A small vacuum pump runs without oil and seals its cells with five loose vanes; at 3,000 pumps that is 15,000 vanes a year.

- Each vane slides in a rotor slot 3 mm wide, whose middle plane lies 11 mm off the rotor's axis. The slot's floor is 3.9 mm along that plane from the point nearest the axis, and its mouth about 21.9 mm. A groove 2 mm wide and 2 mm deep in the rotor's end face, along the slot's leading wall, joins the slot's floor to the cell ahead.
- The rotor is 49 mm in diameter and 27.92 mm long, and turns at 2,800 rpm between plates 28 mm apart. The vanes trail the rotation.
- The tip runs on an iron bore of 56 mm, whose centre is 3.43 mm from the rotor's axis. Spin alone must keep it there; there are no springs.
- Up to 0.5 bar acts across the part that stands out of the slot.
- About half the vane should stay in the slot at full reach, and it must never strike the floor.
- The air is damp, and the pump reaches 80 °C. Depots replace worn vanes by hand.

With no oil, the vane has to lubricate itself, so it is graphite. A plain bar shape is sawn from stock and ground.

It is 17 mm deep. Following the bore, its heel moves between about 5.4 and 12.9 mm along the slot: 1.5 mm clear of the floor at one end, and with about 9 mm still held at the other.

Spin has to press it out. The vane weighs 2.4 g, and its centre is never less than 13.6 mm out along the slot: 0.0024 kg x 86,000 /s² x 0.0136 m = 2.8 N. With the heel shut off, half a bar on the tip would push back with 0.05 N/mm² x 2.94 mm x 27.92 mm = 4.1 N; the rotor's groove lets air in behind the heel, so no spring is needed.

Half a bar on the 7.5 mm that stands out is 10.5 N. At the slot's mouth that bends it with 39 N mm over 40 mm³, about 1 MPa, which brittle graphite bears easily.

Thickness is 2.94 mm, to slide in the 3 mm slot, and length equals the rotor's. The slanted slot makes the bore meet the tip at 16 to 31° in each turn; a 23° bevel sits in the middle, so both edges share the wear.

CAD program (FreeCAD, mm):

```python
"""Vane. Slides along x, with its heel at x = 0 and its bevelled tip outward; its +y side leads the rotation."""

import math
import FreeCAD as App
import Part
from FreeCAD import Vector

CYLINDER_L = 28
END_GAP = 0.04
VANE_T = 3
VANE_H = 17
VANE_BEVEL = 23
VANE_PLAY = 0.06
ROTOR_L = CYLINDER_L - 2 * END_GAP


def slope(angle):
    return math.tan(math.radians(angle))


y = (VANE_T - VANE_PLAY) / 2
profile = Part.makePolygon([
    Vector(0, -y, 0),
    Vector(VANE_H, -y, 0),
    Vector(VANE_H - 2 * y * slope(VANE_BEVEL), y, 0),
    Vector(0, y, 0),
    Vector(0, -y, 0),
])

result = Part.Face(profile).extrude(Vector(0, 0, ROTOR_L))
Part.show(result)
```
